Four posts on a shaker's tray hold an endless coil spring, 3.6 mm thick, stretched round them in a diamond. The spring pushes microplates into the tray's corners.

Datum is the tray's top face. A 2.5 mm rubber mat lies on it. The spring's centre should run 4.5 mm up, where it meets the plates' flanges, and must not climb off when a plate is pushed in. Plates stand on both sides of each post, with their edges 6.2 mm from its axis, and reach 16.8 mm up. Under the post the tray is 2.5 mm thick with a 4.5 mm hole, over a 6 mm aluminium flange tapped M4.

The spring's tension reaches 12.3 N in each of the two spans that leave a post. Users wipe the tray with 70% ethanol. 4,000 a year.

The spring needs a groove with a roof. I give the post a 4 mm neck between 2.5 and 6.5 mm up, which holds the 3.6 mm coil centred at 4.5 mm. Above it a 9 mm head overhangs the neck by 2.5 mm, so the spring can't ride up. The head still clears the plates by 1.7 mm on either side, and at 11 mm it ends below their tops.

Below the neck a 7 mm collar, as high as the mat is thick, seats on the tray round its hole. An M4 thread 8 mm long passes the tray and takes 5.5 mm of the flange. Were the post round all over, a key would find nothing to turn, and pliers would scar the head. So I give the head's top a hexagon socket, 2.5 mm across flats and 2.5 mm deep, which leaves 2 mm of the head below it; the thread goes in with threadlocker, since the tray shakes.

Two spans pull with 25 N at most, 2 mm above the neck's root: 50 N mm, or 8 MPa. Strength is no issue, so I choose 303 stainless, which turns freely and stands ethanol. The whole shape is turned from bar, except the socket, which is drilled and then broached. The head's top edge is chamfered 0.5 mm for fingers and for stretching the spring over.

The model, in build123d:

```python
"""Post."""

from build123d import *

UP = (Align.CENTER, Align.CENTER, Align.MIN)
DOWN = (Align.CENTER, Align.CENTER, Align.MAX)
TRAY_R = 2.5
MAT_T = TRAY_R
POST_D = 9
POST_HEAD = 4.5
POST_H = 11
POST_NECK = 4
POST_COLLAR, POST_THREAD = 7, 8
POST_KEY, POST_KEY_DEEP = 2.5, 2.5  # hexagon socket, across flats and deep

with BuildPart() as post:
    with Locations((0, 0, POST_H)):
        Cylinder(POST_D / 2, POST_HEAD, align=DOWN)
    chamfer(post.edges().sort_by(Axis.Z)[-1], 0.5)
    Cylinder(POST_NECK / 2, POST_H, align=UP)
    Cylinder(POST_COLLAR / 2, MAT_T, align=UP)
    Cylinder(4 / 2, POST_THREAD, align=DOWN)  # M4, fitted with threadlocker
    with BuildSketch(Plane.XY.offset(POST_H)):
        RegularPolygon(POST_KEY / 2, 6, major_radius=False)
    extrude(amount=-POST_KEY_DEEP, mode=Mode.SUBTRACT)

result = post.part
```
